Rain must not enter the top of an outdoor porcelain bushing, where a 12 mm threaded copper rod comes out of its head. Design the cover, 120 a year. The porcelain's top is the datum: a flat face 50 mm across, ground, with a 14 mm hole for the rod. A rubber ring, 12 mm inside, 36 mm outside and 3 mm thick, seals there and should be squeezed to 2.5 mm, no more. An M12 nut with a 19 mm seat presses the cover down with up to 8.3 kN. The rod stands 77 mm above the porcelain, the first 8 mm plain, so that the ring can seal round it, and the rest threaded. At least 55 mm of the 77 must stay free for the nut and the line's lug.

If the nut's force went through the rubber, the squeeze would depend on whoever tightens it. So the cover has a recess 2.5 mm deep, and its rim lands on the porcelain and takes the force.

The recess is 43 mm across. Squeezed from 3 to 2.5 mm, the 36 mm ring spreads to about 39 mm and still has room. The rim bears between 43 and 50 mm, an area of 511 mm², so 8.3 kN presses on the porcelain with 16 MPa, which it bears easily.

Outside, the cover measures 54 mm, so it overhangs the joint by 2 mm all round and water drips clear. It is 16 mm high, which leaves 61 mm of rod. The bore is 12.5 mm, and the top edge is rounded by 3 mm.

The shape is fully round, so it is turned from brass bar in free-cutting C360. Tin plating suits it to the weather and the tinned rod.

The model, in OpenSCAD:

```openscad
// Bushing cap. Its rim lands on the porcelain, and so limits the squeeze of the seal in its recess.

$fn = 96;

RUBBER_SQUEEZED = 2.5;
BUSHING_CAP_H = 16;
BUSHING_CAP_D = 54;
BUSHING_CAP_BORE = 12.5;
SEAL_RECESS_D = 43;
RIM_FILLET = 1;
TOP_FILLET = 3;

r = BUSHING_CAP_D / 2;
recess = SEAL_RECESS_D / 2;

// Points of a quarter circle, counterclockwise from the angle start.
function quarter(centre, radius, start, steps = $fn / 4) =
    [for (i = [0 : steps]) centre + radius * [cos(start + 90 * i / steps), sin(start + 90 * i / steps)]];

rotate_extrude()
    polygon(concat(
        [[BUSHING_CAP_BORE / 2, RUBBER_SQUEEZED], [recess, RUBBER_SQUEEZED], [recess, 0]],
        quarter([r - RIM_FILLET, RIM_FILLET], RIM_FILLET, -90),
        quarter([r - TOP_FILLET, BUSHING_CAP_H - TOP_FILLET], TOP_FILLET, 0),
        [[BUSHING_CAP_BORE / 2, BUSHING_CAP_H]]
    ));
```
